Job: keep a hardened bevel gear from wearing into the iron case of a differential. The gear turns on a cross shaft and is pushed outward along it with 6.1 kN.

- Case seat: a hollow sphere of 48.5 mm radius about the gears' apex, about 42 mm across.
- Gear back: a sphere of 47.65 mm radius about the same point, 56 mm across.
- End play of the gear: 0.05 mm.
- Cross shaft: 17.45 mm, through the middle, with two flats 0.5 mm deep that bring splash oil to the seat.
- The oil has to reach both faces of this piece.
- It may creep round with the gear.
- Two per differential, 100,000 a year.

The gap between the spheres is 0.85 mm. Taking off the end play leaves a dished washer 0.8 mm thick, with both faces centred on the apex.

It is C45 strip, blanked, dished and then hardened. The dish is shallow enough for a simple press tool. The hole and slots are pierced after dishing, so that forming does not pull them out of shape.

At 39 mm across it stays inside the seat, and the 18 mm hole clears the shaft. Three slots, 2.5 mm wide, run outward from the hole and carry oil from the flats onto both faces. They stop 3.25 mm short of the rim, which stays whole. About 890 mm² is left against the case to carry the 6.1 kN, or 7 MPa.

The part in CadQuery (millimetres):

```python
"""Spider washer."""

import cadquery as cq

SPHERE_R = 48.5
SPIDER_WASHER_T = 0.8
END_PLAY = 0.05
SPIDER_BACK = SPHERE_R - SPIDER_WASHER_T - END_PLAY
SPIDER_WASHER_D, SPIDER_WASHER_BORE, OIL_SLOTS, OIL_SLOT_W, OIL_SLOT_R = 39, 18, 3, 2.5, 15

shell = cq.Workplane("XY").sphere(SPHERE_R).cut(
    cq.Workplane("XY").sphere(SPIDER_BACK + END_PLAY)
)

profile = (
    cq.Sketch()
    .circle(SPIDER_WASHER_D / 2)
    .circle(SPIDER_WASHER_BORE / 2, mode="s")
    # Slots lead the oil from the shaft's flats onto both faces
    .parray(OIL_SLOT_R / 2, 0, 360, OIL_SLOTS)
    .slot(OIL_SLOT_R, OIL_SLOT_W, mode="s")
    .reset()
)

washer = cq.Workplane("XY").placeSketch(profile).extrude(SPHERE_R).intersect(shell)

result = washer
```
